- Lies in the floor of a soft air-driven finger. It must not lengthen, so that pressure curls the finger, and it helps to straighten the finger when the air is let out.
- Datum: x from the finger's root toward the tip, z from the strip's own mid-plane.
- Bend: 120 degrees, spread over 86 mm of the finger, about 1,000 times a day.
- Air at working pressure gives about 0.22 N m; most of it should be left for the patient.
- End thrust: 59 N, from a solid silicone nose between x 101 and 106 to a 2.2 mm screw at x -12.8.
- The rings round the finger have a flat floor 12.2 mm wide. At the root there is room back to x -17.3.
- Sweat may reach it.
- 400 a year.

Thickness settles this part. Bent 120 degrees over 86 mm, the radius is 41 mm. A 0.2 mm strip then sees 190,000 x 0.1 / 41 = 460 MPa and takes 37 of the air's 220 N mm. At 0.3 mm it would take 125, over half.

Spring-temper 301 stainless stands that stress with a wide margin and resists sweat. At 12 mm the strip fills the flat floor of the rings.

Silicone alone would have to hold the thrust by its bond, so the tip end is turned up as a hook at x 102.5, inside the nose. The inner bend radius is 1.2 mm, six times the thickness. The hook reaches only 2.5 mm above the strip's mid-plane, which keeps the nose's lever on it short.

At the root a 2.4 mm hole passes the screw. The steel beside it carries 59 / (9.6 x 0.2) = 31 MPa. The blank is laser-cut, so other finger lengths need no tool, and then the hook is formed.

The part in OpenSCAD (millimetres):

```openscad
// Return strip 20.

$fn = 96;
eps = 0.01;

PITCH = 4.3;
// EN 1.4310 +C1500
STRIP_W = 12;
STRIP_T = 0.2;
STRIP_BEND = 1.2;
STRIP_R = 2.5;
// the strip's end is turned up inside the solid nose, so far ahead of nose_x; it is low, so that the nose has little lever on its bend
HOOK_AHEAD = 0.5;
HOOK_TOP = 2.5;
HOOK_R = 1;
FLOOR = STRIP_T / 2;
CLIP_L = 8;
ANCHOR_X = -12.8;
ANCHOR_HOLE = 2.4;
STRIP_TAIL = -17;

function clip_centres(rings) =
    let (first = rings[0] * PITCH + CLIP_L / 2)
    [first, first + CLIP_L + rings[1] * PITCH];

// From the finger's root, x = 0, to the front of the second of two clips, bands CLIP_L long that sit round the finger, one at the tip end of each row of rings.
function nose_x(rings) = clip_centres(rings)[1] + CLIP_L / 2;

// Points of a quarter bend about [x, z], from angle a to angle b.
function bend(x, z, r, a, b, steps = 24) =
    [for (i = [0 : steps])
        let (t = a + (b - a) * i / steps)
        [x + r * cos(t), z + r * sin(t)]];

module strip_outline(end) {
    corner = 2 * STRIP_R;
    difference() {
        hull() {
            for (side = [-1, 1])
                translate([STRIP_TAIL + corner, side * (STRIP_W / 2 - corner)])
                    circle(corner);
            translate([STRIP_TAIL + corner, -STRIP_W / 2])
                square([end - STRIP_TAIL - corner, STRIP_W]);
        }
        translate([ANCHOR_X, 0])
            circle(ANCHOR_HOLE / 2);
    }
}

// The strip seen from the side, x along and z up.
module strip_profile(hook) {
    heel = hook - STRIP_BEND;
    axis_z = FLOOR + STRIP_BEND;
    polygon(concat(
        [[STRIP_TAIL - eps, -FLOOR]],
        bend(heel, axis_z, STRIP_BEND + STRIP_T, -90, 0),
        [[hook + STRIP_T, HOOK_TOP], [hook, HOOK_TOP]],
        bend(heel, axis_z, STRIP_BEND, 0, -90),
        [[STRIP_TAIL - eps, FLOOR]]
    ));
}

// What is cut off to round one top corner of the hook.
module shoulder_cut() {
    translate([STRIP_W / 2 - HOOK_R, HOOK_TOP - HOOK_R])
        difference() {
            square(HOOK_R + eps);
            circle(HOOK_R);
        }
}

module hooked_strip(nose) {
    hook = nose + HOOK_AHEAD;
    difference() {
        intersection() {
            rotate([90, 0, 0])
                linear_extrude(STRIP_W + 2 * eps, center = true)
                    strip_profile(hook);
            translate([0, 0, -FLOOR - eps])
                linear_extrude(FLOOR + HOOK_TOP + 2 * eps)
                    strip_outline(hook + STRIP_T + eps);
        }
        for (side = [0, 1])
            mirror([0, side, 0])
                translate([hook - eps, 0, 0])
                    rotate([90, 0, 90])
                        linear_extrude(STRIP_T + 2 * eps)
                            shoulder_cut();
    }
}

module return_strip(rings) {
    hooked_strip(nose_x(rings));
}

return_strip([12, 8]);
```
